A draw-wire encoder measures how far a truck's mast has moved. It needs a firm place on the moving carriage, with a sheet-metal hood over it. One a truck, 150 a year.

x forward, y left, z up from the floor, carriage fully back.
- Carriage upright: steel, outer face y = −385, from x = 725 to 923 at this height.
- Encoder, 0.5 kg: foot at z = 375, centre (900, −530), two M5 screws at x ± 36. Its plug points down at (900, −485) and needs a 25 hole.
- A second sensor's cable comes up through at (870, −412), in a grommet for a 25 hole.
- Hood: x 800 to 995, y −600 to −450, 2 mm sheet. It comes down over the outer edge and is held there by M5 screws at x = 825 and 970, z = 370.

The carriage travels 534 forward over a wheel arch that reaches z = 312. Only light loads, but the encoder must not tremble.

The hood's screws set the thickness. They go into the shelf's outer edge, and a 10 mm plate leaves 2.5 mm of steel either side of an M5 thread. It is also far stiffer than a 0.5 kg encoder needs, so no rib or bent flange is required.

The shelf is laser-cut S355 and lies at z = 365 to 375, 53 mm above the wheel arch as the carriage passes. It is welded to the upright from x = 800 to 918. The upright ends at 923 but the hood goes on to 995, so the front edge runs out at a slant from the weld to the hood's corner.

The outer edge is at y = −598, so the 2 mm hood ends flush at −600. The encoder's two holes are threaded M5 in the plate. Two 25 mm holes let its plug and the other sensor's cable through. All threads are made in a jig.

The part in OpenSCAD (millimetres):

```openscad
// Encoder shelf.

$fn = 96;

PITCH = 0.8;  // M5
UPRIGHT_Y = 345;
UPRIGHT_T = 40;
HOOD_X = [800, 995];
HOOD_Y = [-600, -450];
HOOD_Z = [375, 555];
SHELF_T = 10;
COVER_T = 2;
REACH_ENCODER = [900, -530];
MAST_X = 863;
SMALL_HOLES = [[-36, 0], [36, 0]];  // feet of the small sensors
SHELF_HOLE = [870, -412];
LEAD_HOLE = 25;

edge = HOOD_Y[0] + COVER_T;
root = -UPRIGHT_Y - UPRIGHT_T;
eps = 0.01;

// A drilled hole with the drill's point, going up from z = 0.
module blind(d, depth) {
    rotate_extrude()
        polygon([[0, -eps], [d / 2, -eps], [d / 2, depth], [0, depth + 0.3 * d]]);
}

module blind_thread(d, depth) {
    blind(d - PITCH, depth + 2.5 * PITCH);
    translate([0, 0, -eps])
        cylinder(d = d, h = depth + eps);
}

module shelf_profile() {
    difference() {
        polygon([
            [HOOD_X[0], edge],
            [HOOD_X[1], edge],
            [HOOD_X[1], HOOD_Y[1]],
            [MAST_X + 55, root],
            [HOOD_X[0], root]
        ]);
        for (p = SMALL_HOLES)
            translate(REACH_ENCODER + p)
                circle(d = 5);
        for (p = [REACH_ENCODER + [0, 45], SHELF_HOLE])
            translate(p)
                circle(d = LEAD_HOLE);
    }
}

module shelf() {
    difference() {
        translate([0, 0, HOOD_Z[0] - SHELF_T])
            linear_extrude(height = SHELF_T)
                shelf_profile();
        for (x = [HOOD_X[0] + 25, HOOD_X[1] - 25])
            translate([x, edge, HOOD_Z[0] - SHELF_T / 2])
                rotate([-90, 0, 0])
                    blind_thread(5, 12);
    }
}

shelf();
```
